Inside a chiller's cabinet, in air of about 35 °C, one face of the plate evaporator can be as cold as 2 °C and must be kept from dripping; 300 covers for that face are needed a year. The pack is 86 x 288 mm with 19 mm corners, its edges are later wrapped in 10 mm of foam that ends level with the face, and a thin steel rim stands 1.5 mm proud round it. Measured from the face's centre, two 20 mm hose stubs stand 24 mm toward one long side and 125 mm up and down, and two 14 mm bosses 26.5 mm toward the other side and 80 mm up and down; a steel post is bolted against the bosses 10 mm off the face, after this cover is on and before the hoses.

What drips is moisture from the air, so the cover must keep air off the steel as well as insulate. Self-adhesive closed-cell foam does both. It is soft enough to take in the 1.5 mm rim, and a simple knife die cuts it.

The pad is 10 mm thick, which fills the space between the cold face and the post. At 106 x 308 mm with 29 mm corners, it also covers the end of the foam round the edges and sticks to it, so no open joint leads to the metal.

The holes are 2 mm smaller than what passes through them: 18 mm for the stubs and 12 mm for the bosses. The foam stretches over each and grips it, which closes the gap without sealant. Since post and hoses come later, the pad can be pushed straight on, and the holes need no slits to the edge.

CAD program (OpenSCAD, mm):

```openscad
// Water side jacket.

$fn = 96;

SIDES = [-1, 1];
PLATE_SIZE = [86, 288];
PLATE_CORNER = 19;
PLATE_PORTS = [48, 250];
JACKET = 10;
JACKET_GRIP = 2;
STUB_D = 20;
STANDOFF_D = 14;
STANDOFFS = [for (side = SIDES) [26.5, side * 80]];
WATER_PORTS = [for (side = SIDES) [-PLATE_PORTS[0] / 2, side * PLATE_PORTS[1] / 2]];

// A centred rectangle with round corners.
module rounded_rectangle(size, corner) {
    offset(r = corner)
        square([size[0] - 2 * corner, size[1] - 2 * corner], center = true);
}

module holes(d, points) {
    for (at = points)
        translate(at)
            circle(d = d);
}

module jacket_face(pierced) {
    difference() {
        rounded_rectangle([for (size = PLATE_SIZE) size + 2 * JACKET], PLATE_CORNER + JACKET);
        holes(STUB_D - JACKET_GRIP, pierced);
    }
}

linear_extrude(height = JACKET)
    difference() {
        jacket_face(WATER_PORTS);
        holes(STANDOFF_D - JACKET_GRIP, STANDOFFS);
    }
```
